A small wheeled robot has two upright side plates under its deck. They need a tie across the front and another across the rear, and one design should serve both places.

Measure from the robot's middle, along the beam. The plates' ends are 8 mm wide, centred at ±100 mm, each with one screw pilot. At the front, skid holders screw on at ±108 mm and a sensor bracket at ±4 mm, all on the same height. All these screws are 3.5 mm, with 6.6 mm heads. The pupils want to pin construction-kit parts (4.8 mm pins, 8 mm pitch) anywhere else along it. To stay under the body, the ends may reach 118 mm.

When the robot tips, each skid pushes up with 25 N at ±127 mm. The front one also gets kicked and runs into door sills. Two pieces, one robot.

All the given points fall on one 8 mm grid, so the beam is an 8 x 8 mm bar with 28 holes, 224 mm long. Its ends reach 112 mm and have rounded corners.

Six holes are 4 mm, for screws: ±4, ±100 and ±108 mm. The other 22 are reamed to 4.8 mm for kit pins, with a 6.4 mm counterbore, 0.9 mm deep, on one face for the pins' collars. The rear beam simply leaves some screw holes empty.

The tip load bends the end beyond the side plate: 25 N x 27 mm = 675 N mm. That moment runs on between the plates, where a kit hole leaves about 64 mm³, so the stress is about 11 MPa. A plastic bar would stand that too. Aluminium 6061-T6 is chosen for the kicks and sills. It is milled from plate, which suits two pieces, and anodised.

CAD program (CadQuery, mm):

```python
"""Cross beam. x runs along it from the first hole, so the robot's middle is at x = 108; the face at z = 0 lies against the side plates."""

import cadquery as cq

PITCH = 8
KIT_HOLE, KIT_BORE, KIT_BORE_DEPTH = 4.8, 6.4, 0.9
CLEAR = 4
BEAM_HOLES = 28
BEAM_L = BEAM_HOLES * PITCH

BEAM_SCREWED = (0, 1, BEAM_HOLES // 2 - 1, BEAM_HOLES // 2, BEAM_HOLES - 2, BEAM_HOLES - 1)
BEAM_ENDS = (-PITCH / 2, BEAM_L - PITCH / 2)

screwed = [(k * PITCH, 0) for k in BEAM_SCREWED]
plain = [(k * PITCH, 0) for k in range(BEAM_HOLES) if k not in BEAM_SCREWED]

# A bar on the kit's grid with round ends; its holes start at x = 0.
bar = (
    cq.Workplane("XY")
    .center(sum(BEAM_ENDS) / 2, 0)
    .rect(BEAM_L, PITCH)
    .extrude(PITCH)
    .edges("|Z")
    .fillet(3.5)
)

result = (
    bar
    .cut(cq.Workplane("XY").pushPoints(screwed).circle(CLEAR / 2).extrude(PITCH))
    .cut(cq.Workplane("XY").pushPoints(plain).circle(KIT_HOLE / 2).extrude(PITCH))
    .cut(
        cq.Workplane("XY", origin=(0, 0, PITCH))
        .pushPoints(plain)
        .circle(KIT_BORE / 2)
        .extrude(-KIT_BORE_DEPTH)
    )
)
```
